Between the metal foot plate of an exoskeleton and its rubber tread we need a filler layer, glued to both. The foot straps hang on loops of 1.5 mm webbing, 25 mm wide, which pass under the plate's edge. The filler must carry the wearer's 100 kg past them, so that they are neither crushed nor pressed through the tread. Worn loops must be replaceable without unglueing the sole.

From the ankle axis and the centreline: the loops' middles are 40 mm behind, 48 ahead and 135 ahead, on both sides. Under the plate they take up the room from 38.5 to 47.5, 45.5 to 54.5 and 50.5 to 59.5 mm out. The tread is 282 mm long. Its half width grows from 50 mm at 59 behind to 62 at 116 ahead, and stays so to 154 ahead; arcs close its ends. Up to 3 mm thick, light, 40 a year.

The webbing sets the thickness: a 2 mm layer leaves 0.5 mm free under a 1.5 mm loop, so the load goes past it. Cork is light, takes glue and is firm enough to stand on. It is laser cut from sheet, which needs no die.

The outline is the tread's, so the rubber is backed right to its edge except at the loops. There the cork has six notches, three a side. Each is 27 mm long, 1 mm more than the webbing at either end, and starts 2 mm inside the loop.

The notches are open at the outer edge. A closed window would trap the webbing once the sole is glued; through an open one a new loop can be threaded from the side. The piece is the same on both sides of its centreline, so it fits either foot.

The part in build123d (millimetres):

```python
"""Midsole."""

from build123d import *

WEB_T = 1.5
MIDSOLE_T = 2
WELT = (12, 2)  # tread and midsole stand so far outside the plate's sides and ends
HEEL = (40, 38)
FOREFOOT = (-150, 50)
EAR_W = 25
EAR_SLOT = (5, 30)
EAR_RIM = 4
EAR_TAB = EAR_SLOT[1] + 2 * EAR_RIM
FOOT_STRAPS = {"Heel": (40, 38, 52, -52), "Instep": (-48, 45, 89, 24), "Toe": (-135, 50, 55, 10)}
NOSE = FOREFOOT[1] - FOREFOOT[0]


def round_corners(sketch, radius, where):
    fillet([v for v in sketch.vertices() if where(v.X, v.Y)], radius)


def near(a, b):
    return abs(a - b) < 1e-3


def ear_roots():
    """Each ear's place on the plate's edge, with X pointing outward."""
    return [Pos(s * half, y) * Rot(0, 0, 90 - 90 * s) for y, half, _, _ in FOOT_STRAPS.values() for s in (-1, 1)]


def tread_plan():
    """It covers the plate with its tabs and ears."""
    (heel, narrow, *_), (toe, wide, *_) = FOOT_STRAPS["Heel"], FOOT_STRAPS["Toe"]
    side = [(narrow + WELT[0], heel + EAR_TAB / 2), (wide + WELT[0], toe + EAR_TAB / 2), (wide + WELT[0], toe - EAR_TAB / 2)]
    with BuildSketch() as plan:
        with BuildLine():
            for s in (-1, 1):
                Polyline(*[(s * x, y) for x, y in side])
            for (x, y), end in ((side[0], sum(HEEL) + WELT[1]), (side[-1], -NOSE - WELT[1])):
                ThreePointArc((-x, y), (0, end), (x, y))
        make_face()
        round_corners(plan, 8, lambda x, y: not near(y, side[1][1]))
    return plan.sketch


def midsole_plan():
    tread = tread_plan()
    with BuildSketch() as plan:
        add(tread)
        with Locations(*[root * Pos(-WEB_T, 0) for root in ear_roots()]):
            RectangleRounded(2 * WELT[0], EAR_W + 2, 1, align=(Align.MIN, Align.CENTER), mode=Mode.SUBTRACT)
    return plan.sketch


with BuildPart() as midsole:
    extrude(midsole_plan(), MIDSOLE_T, dir=(0, 0, 1))

result = midsole.part
```
